Outside each main beam of a 22 t transfer cart, near the front wheels, the deck's edge needs a crosswise support. It bridges from the beam's outer face, 700 mm from the cart's middle, to the inner face of the side skirt at 919, and is welded to both and to the deck. A steering motor of 90 mm diameter runs lengthwise beneath it, its axis 836 mm out and 141 below the deck's underside, and rises 8.5 mm as the wheel suspension rocks. On its front face it also takes the end of a stop bar, 15 thick and 63 high, which hangs from the deck with its inner side 780 mm out. One machine foot of 54 kN on 200 x 200 mm may stand above. Needed: 120 a year.

The motor sets the depth. At the top of its swing it reaches to 87.5 mm below the deck, so the rib ends at 81 and keeps 6.5 mm clear.

With the depth fixed, thickness carries the load. The foot gives 54 kN x (219 - 100) / 4 = 1.6 kN m. On 10 x 81 mm that is 147 MPa, without help from the deck, so 10 mm of S235 will do.

It is a plain laser-cut plate, 219 mm long to fill the gap between beam and skirt, with a straight lower edge. Its depth covers the whole 63 mm end of the stop bar, which can be welded on its three free sides. Both upper corners are cut off by 20 mm to clear the welds that run along the deck at the beam and the skirt. There is no lightening hole: the plate is shallow and needs its full section.

CAD program (CadQuery, mm):

```python
"""Caster outrigger. It passes over the steering motor, and carries the rear end of the stop bar.
Drawn with x outward from the beam's outer face and y up from the floor; the deck's underside is at y = 636."""

import cadquery as cq

WIDTH = 2000
HEIGHT = 650
DECK_T = 14
STRIP_W = 500
UNDER_Z = HEIGHT - DECK_T
RAIL_W = 70
RAIL_X = WIDTH / 2 - 5
SKIRT_T = 6
SKIRT_X = RAIL_X - RAIL_W  # outer face
INSIDE_X = SKIRT_X - SKIRT_T
SEAM_X = STRIP_W - WIDTH / 2
BEAM_X = -SEAM_X
BEAM_W = 200
BEAM_OUT = BEAM_X + BEAM_W
RIB_T = 10
SNIPE = 20
CROWN_Z = 428
CROWN_T = 20
RING_Z = CROWN_Z + CROWN_T
SLEW_H = 95
CASTER_PAD_Z = RING_Z + SLEW_H
CASTER_PAD = (330, 360, 25)
SEAT_STOCK = 3
CASTER_SEAT_Z = CASTER_PAD_Z - SEAT_STOCK + CASTER_PAD[2]


def rib_outline(width, inner_z, outer_z):
    """A rib under the deck, with its upper corners sniped to clear the welds."""
    return (
        cq.Workplane("XY")
        .polyline([(0, inner_z), (width, outer_z), (width, UNDER_Z - SNIPE), (width - SNIPE, UNDER_Z), (SNIPE, UNDER_Z), (0, UNDER_Z - SNIPE)])
        .close()
    )


width = INSIDE_X - BEAM_OUT
inner_z = CASTER_SEAT_Z - RIB_T
outer_z = CASTER_SEAT_Z - RIB_T
thickness = RIB_T

result = rib_outline(width, inner_z, outer_z).extrude(thickness)
```
